Please design the outer cup of a moxa burner, the part that staff hold when they take the burner out to empty it.

Heights are from the tool face, downward negative; radii are from the burner's axis.
- Head cover above: underside at -35, radius about 67. It has three slots, 2.5 mm wide, radius 60.7 to 64.3, at 70, 180 and 300 degrees. The cup must go in one way only.
- Steel basket inside: radius 40. Three tabs at its top, up to -29, hang it in the cover's lock, and it carries the cup. Its frame's underside is at -102, with three 2.6 mm holes at radius 47, at 30, 150 and 270 degrees.
- Two probes, 9 mm across, hang at radius 49.5, at 180 and 205 degrees, down to -108. They look inward and down at the skin.
- The ember, at -82, must shine freely on the skin, which is never nearer than 30 mm below the cup.

The basket is hot, and a gloved hand grips the outside. We make 1,500 machines a year.

A gripped shell with ribs and keys is a moulding. It is in flame-retardant polycarbonate, with the steel basket between its wall and the ember and about 15 mm of air at the foot.

The wall is 2 mm. It runs from 136 mm across at the rim, at -35.8, to 114 mm at the foot, at -111. The foot's inside clears the probes by 1 mm. The mouth is 78 mm wide for the heat, and two notches in the floor let the probes see out.

- Fifteen ribs give grip; they follow the taper, so they leave the mould with it.
- Three keys rise to -26. Their slots are 110, 120 and 130 degrees apart, so only one position fits. The tips are pointed to find the slots by feel, and a raised dot at -90 degrees shows which way to turn the cup.
- Three bosses meet the basket's frame at -102 and take small tapping screws.

Six 1.5 mm holes stand round the foot. The temperature of the wall, of the floor that the ember shines on, and of the three bosses, which touch the hot frame and carry the cup, is to be tested over a full burn.

CAD program (CadQuery, mm):

```python
"""Cup."""

import math
import cadquery as cq


def ring(count, circle, start=0):
    """Places evenly spaced on a circle of that diameter."""
    return [polar(circle / 2, start + 360 * k / count) for k in range(count)]


def polar(radius, angle):
    return radius * math.cos(math.radians(angle)), radius * math.sin(math.radians(angle))


HEAD_R = 68
SHELL = 2
COVER_BOTTOM = -35
CUP_TOP, CUP_TAPER, CUP_BOTTOM, CUP_FOOT_R, CUP_MOUTH_R = -35.8, (-53, -101), -111, 57, 39
RIBS, RIB_START, RIB_W = 15, -136, 3
INDEX_MARK, INDEX_ANGLE = (5, -45, 0.6), -90  # wide, height, proud: the dot that shows which way to turn the cup; it runs up to the rim to leave the mould
FOOT_HOLE_D, FOOT_HOLE_Z, FOOT_HOLE_ANGLES = 1.5, -106.5, range(40, 360, 60)
KEY_ANGLES = (70, 180, 300)
KEY_R = 61
KEY_W = 2
KEY_TOP = -26
LOCK_T = 2
LINER = (80, 1, 70)
SCREEN_T = 1
CUP_SCREWS = ring(3, 94, 30)
PROBE_R = 49.5
PROBE_ANGLES = (180, 205)
PROBE_D = 9


def cone(low_d, high_d, low, high):
    return cq.Workplane(obj=cq.Solid.makeCone(low_d / 2, high_d / 2, high - low, cq.Vector(0, 0, low)))


def turn(piece, angle):
    """The piece turned about the cup's axis."""
    return piece.rotate((0, 0, 0), (0, 0, 1), angle)


FLOOR_TOP = COVER_BOTTOM + SHELL
LOCK_TOP = FLOOR_TOP + LOCK_T
SCREEN_TOP = LOCK_TOP - LINER[2]


def cup_side(wall=0):
    """The cup's wall from rim to foot."""
    (high, low), r = CUP_TAPER, HEAD_R - wall
    return [(r - 0.2, CUP_TOP), (r - 0.45, high + 4), (r - 1.8, high), (CUP_FOOT_R + 0.3 - wall, low), (CUP_FOOT_R - wall, CUP_BOTTOM + wall)]


# rib
X, Y = cq.Vector(1, 0, 0), cq.Vector(0, 1, 0)
top, foot = (cq.Vector(r, 0, z) for r, z in cup_side()[2:4])
run = (foot - top) * 0.95
rib_round = RIB_W / 2 - 0.2
rib = (
    cq.Workplane(cq.Plane(origin=top - X * 0.1, xDir=Y, normal=Y.cross(run)))
    .lineTo(RIB_W / 2, 0)
    .lineTo(RIB_W / 2, run.Length - rib_round)
    .tangentArcPoint((-rib_round, rib_round))
    .lineTo(0, run.Length)
    .close()
    .revolve(360, (0, 0, 0), (0, 1, 0))
    .intersect(cone(2 * top.x - 1.2, 2 * top.x - 0.2, foot.z, top.z - 0.4))  # the ribs run out at their tops
)

# key: pointed, it finds its slot before the tabs enter the cover
wall = HEAD_R - SHELL
flank = [(0.4, KEY_TOP), (KEY_W / 2, KEY_TOP - 2), (KEY_W / 2 + 0.45, -80)]
key = (
    cq.Workplane("XZ")
    .polyline([
        (KEY_R, KEY_TOP),
        (KEY_R + 3, KEY_TOP),
        (KEY_R + 3, CUP_TOP),
        (wall + 0.5, CUP_TOP),
        (wall + 0.3, CUP_TAPER[0] + 4),
        (wall - 1, CUP_TAPER[0]),
        (KEY_R - 0.6, CUP_TAPER[0] - 24),
    ])
    .close()
    .extrude(KEY_W, both=True)
    .edges("|Y")
    .edges(">Z")
    .chamfer(1)
    .intersect(
        cq.Workplane("YZ")
        .polyline(flank + [(-y, z) for y, z in flank[::-1]])
        .close()
        .extrude(HEAD_R)
    )
)

# index mark
wide, mark_z, proud = INDEX_MARK
index = (
    cq.Workplane("YZ", origin=(HEAD_R - 1.5, 0, 0))
    .moveTo(-wide / 2, CUP_TOP)
    .lineTo(-wide / 2, mark_z)
    .threePointArc((0, mark_z - wide / 2), (wide / 2, mark_z))
    .lineTo(wide / 2, CUP_TOP)
    .close()
    .extrude(1.2 + proud)
)

# cup
cup = (
    cq.Workplane("XZ")
    .polyline(cup_side() + [(CUP_MOUTH_R, CUP_BOTTOM), (CUP_MOUTH_R, CUP_BOTTOM + SHELL)] + cup_side(SHELL)[::-1])
    .close()
    .revolve(360, (0, 0, 0), (0, 1, 0))
)
for inset in (0, SHELL):
    foot_r = CUP_FOOT_R - inset
    cup = (
        cup.edges("%CIRCLE")
        .filter(lambda e: abs(e.radius() - foot_r) < 0.01)
        .fillet(2.5 - 0.9 * inset)
    )

for k in range(RIBS):
    cup = cup.union(turn(rib, RIB_START + 360 * k / RIBS))
for angle in KEY_ANGLES:
    cup = cup.union(turn(key, angle))
cup = cup.union(turn(index, INDEX_ANGLE))

boss = cone(5.2, 4.8, CUP_BOTTOM + 1, SCREEN_TOP - SCREEN_T)
pilot = cone(1.65, 1.8, CUP_BOTTOM + SHELL, SCREEN_TOP - SCREEN_T)
for x, y in CUP_SCREWS:
    cup = cup.union(boss.translate((x, y, 0))).cut(pilot.translate((x, y, 0)))

# the probes look through these notches
notch = (
    cq.Workplane("XY", origin=(0, 0, CUP_BOTTOM))
    .moveTo(PROBE_R - 7, 0)
    .rect(18, PROBE_D + 2)
    .extrude(SHELL)
    .edges("|Z")
    .fillet(3)
)
for angle in PROBE_ANGLES:
    cup = cup.cut(turn(notch, angle))

foot_hole = (
    cq.Workplane("YZ", origin=(CUP_FOOT_R + 0.5, 0, FOOT_HOLE_Z))
    .circle(FOOT_HOLE_D / 2)
    .extrude(-(SHELL + 1.5))
)
for angle in FOOT_HOLE_ANGLES:
    cup = cup.cut(turn(foot_hole, angle))

result = cup
```
